Between a flat steel plate and the cast cable cover on a robot's elbow, a seal must keep out coolant mist (IP54). Counted from the elbow axis, x forward and z up, both share an outline through (177, 76), (236, 127), (282, 127), (282, 273), (152, 273), (152, 157) and (127, 132), with rounded corners. The cover's wall is 3.5 mm thick and widens to 21 mm round M5 screws at (166, 252), (266, 252), (266, 148) and (160, 166). Two more M5 sit at (187, 95) and (147, 139). Between these two the harness enters at 42 degrees above x, through a rubber grommet 24 mm long and 48 wide, whose flat foot starts 2 mm past (152, 104) and presses on the seal. Cables fill the space inside the wall. The joint closes to 0.85 mm. 2,000 a year.

Oil and coolant rule out natural rubber, so this is nitrile sheet, 1 mm thick. Closed to 0.85 mm it is squeezed by 15 %. The shape is flat, and a steel-rule die cuts it in one stroke.

The rim is 5 mm wide: the cover's 3.5 mm wall plus 1.5 mm for a gasket laid a little off. Round each screw it widens to 23 mm, which covers the 21 mm bosses and keeps the 5.5 mm holes from tearing out.

At the harness's entry the rim alone would leave the grommet's flat foot on bare steel, with a leak under it. There the gasket is solid, a band 27 mm long that runs across the mouth to the outline on both sides. It seals under the grommet and takes in both of the entry's screws. The rest stays open for the cables.

CAD program (OpenSCAD, mm):

```openscad
// Cable cover gasket.
//
// Drawn lying flat: the origin is on the elbow axis, x points forward, y is the height above that axis, and z runs from the steel plate to the cover.

$fn = 96;

CENTRE = [0, 0];
CLEAR = 5.5;  // M5
GASKET_T = 1;
RIM = 5;
BOSS_D = 23;

function polar(r, angle, centre = CENTRE) = centre + r * [cos(angle), sin(angle)];

function box(u0, u1, v0, v1) = [[u0, v0], [u1, v0], [u1, v1], [u0, v1]];

// A point, given from a centre, after a turn about it.
function swung(point, angle, centre = CENTRE) =
    polar(point[1], angle + 90, polar(point[0], angle, centre));

function unit(v) = v / norm(v);

// Points along the arc that rounds a corner.
function corner_arc(before, corner, after, r) =
    let (
        a = unit(before - corner),
        b = unit(after - corner),
        half = acos(a * b) / 2,
        middle = corner + unit(a + b) * r / sin(half),
        start = corner + a * r / tan(half) - middle,
        first = atan2(start[1], start[0]),
        sweep = sign(cross(b, a)) * (180 - 2 * half),
        steps = ceil($fn * abs(sweep) / 360)
    )
    [for (i = [0 : steps]) polar(r, first + sweep * i / steps, middle)];

function xy(c) = [c[0], c[1]];

// The face within corners [u, v, radius].
module outline(corners) {
    n = len(corners);
    polygon([
        for (k = [0 : n - 1])
            each corner_arc(xy(corners[(k + n - 1) % n]), xy(corners[k]),
                            xy(corners[(k + 1) % n]), corners[k][2])
    ]);
}

SIDE_BOX_SCREWS = [[166, 252], [266, 252], [266, 148], [160, 166]];
SNOUT = [152, 104];
SNOUT_ANGLE = 42;
MOUTH_L = 27;
SNOUT_SCREWS = [for (t = [-29.5, 29.5]) swung([20, t], SNOUT_ANGLE, SNOUT)];
SNOUT_BLOCK = [for (corner = box(-5, MOUTH_L, -45, 45)) swung(corner, SNOUT_ANGLE, SNOUT)];
DOME = [
    [each polar(38, SNOUT_ANGLE - 90, SNOUT), 28], [236, 127, 20], [282, 127, 38], [282, 273, 39],
    [152, 273, 39], [152, 157, 6], [each polar(38, SNOUT_ANGLE + 90, SNOUT), 27]
];

// A gasket: a rim that widens round each screw.
module rim_shape(corners, rim, screws, clear_d, boss_d, solid) {
    intersection() {
        outline(corners);
        difference() {
            union() {
                difference() {
                    outline(corners);
                    offset(delta = -rim) outline(corners);
                }
                polygon(solid);
                for (p = screws) translate(p) circle(d = boss_d);
            }
            for (p = screws) translate(p) circle(d = clear_d);
        }
    }
}

module cable_cover_gasket() {
    linear_extrude(GASKET_T)
        rim_shape(DOME, RIM, concat(SIDE_BOX_SCREWS, SNOUT_SCREWS), CLEAR, BOSS_D, SNOUT_BLOCK);
}

cable_cover_gasket();
```
